The middle one of three coaxial shafts in a robot's forearm brings about 21 N m at 440 rpm from a spur gear at the rear to a bevel gear at the front; 25 a year, running in grease. Measured from its front end, it carries the bevel gear (30 mm bore) up to 21 mm, a 30 x 47 x 9 mm ball bearing from 42 to 51 mm, a drawn-cup needle bearing without inner ring from 572 to 584 mm, and the spur gear (30 mm bore) from 587 to 609 mm. It turns inside a shaft of 32 mm bore, while a 17 mm shaft turns within it and needs a 17 x 19 x 12 mm bush at the front end.

The neighbours leave a tube 30 mm outside and 18 mm inside, which clears the outer shaft by 1 mm and the inner one by 0.5 mm all round. It is 613 mm long. Torsion is low: 21,000 / 4,600 = 4.6 MPa.

The needles decide the material. They run directly on the shaft, so it is drawn tube of 100Cr6 bearing steel, induction-hardened over 15 mm there and ground. An inner ring small enough for these needles could not pass over the 30 mm gear seats.

The front 56 mm is ground for a tight bearing seat. From there the shaft is slightly smaller, to suit the needles.

Both gears sit on 8 x 5 x 18 mm low keys. Their seats are 3.1 mm deep and leave 2.9 mm of the wall, or 2.4 mm over the bush, where a standard key would cut deeper. Two circlip grooves hold the spur gear, one on either side. The front end is bored out to 19 mm for the bush.

The part in CadQuery (millimetres):

```python
"""Pitch shaft, along z. Its front end lies at z = -1161 and its rear end at z = -548, as z counts from the forearm's rear joint, axis 3."""

import cadquery as cq

FOREARM = 1200  # axis 3 to the wrist centre
LEAD = 0.5  # lead-in chamfers
PRESS = 0.04
SHAFT_FIT = 0.01  # k6
RACE_FIT = 0.01
LOW_KEYS = {30: (8, 5, 18, 3.1)}  # DIN 6885-3, for hollow shafts: width, height, length, sunk
CIRCLIPS = {30: (28.6, 36, 1.5)}  # DIN 471: groove, outside, thickness
SHAFT_BUSH = (17.02, 19 + PRESS, 12)
WHEEL_X = {"pitch": -574}  # the teeth's front faces
# d, bore, front, back, keys, clips: the keys' middles and the circlips' front faces, from front to back
PITCH_SHAFT = (30, 18, -1161, -548, (-1150, WHEEL_X["pitch"] + 11), (WHEEL_X["pitch"] - 1.5, WHEEL_X["pitch"] + 22))
WEB_X = (70, 90)  # carries the middle shaft's bearing


def ring(d, bore, z0, z1):
    return cq.Workplane("XY", origin=(0, 0, z0)).circle(d / 2).circle(bore / 2).extrude(z1 - z0)


def clip_groove(d, z):
    """Diameter and ends of the groove for a circlip whose front face lies at z."""
    groove, _, thickness = CIRCLIPS[d]
    return groove, z - 0.05, z + thickness + 0.05


def make_pitch_shaft():
    """Ground to k6 for the ball bearings; the pitch shaft's tail runs on its needles at h6."""
    d, bore, front, back, keys, clips = PITCH_SHAFT
    step = WEB_X[1] - FOREARM + 5
    piece = ring(d + SHAFT_FIT, bore, front, step).union(ring(d - RACE_FIT, bore, step, back))

    # The seat of the bearing that carries the next shaft inside
    seat = (
        cq.Workplane("XY", origin=(0, 0, front))
        .circle((SHAFT_BUSH[1] - PRESS) / 2)
        .extrude(SHAFT_BUSH[2])
    )
    piece = piece.cut(seat)
    piece = piece.faces("<Z").edges().chamfer(LEAD)
    piece = piece.faces(">Z").edges(cq.selectors.RadiusNthSelector(-1)).chamfer(LEAD)

    # Keyseats on the +x side
    width, height, length, sunk = LOW_KEYS[d]
    keyseats = (
        cq.Workplane("YZ", origin=(d / 2 - sunk, 0, 0))
        .pushPoints([(0, z) for z in keys])
        .slot2D(length, width, 90)
        .extrude(height)
    )
    piece = piece.cut(keyseats)

    for z in clips:
        piece = piece.cut(ring(d + 1, *clip_groove(d, z)))
    return piece


result = make_pitch_shaft()
```
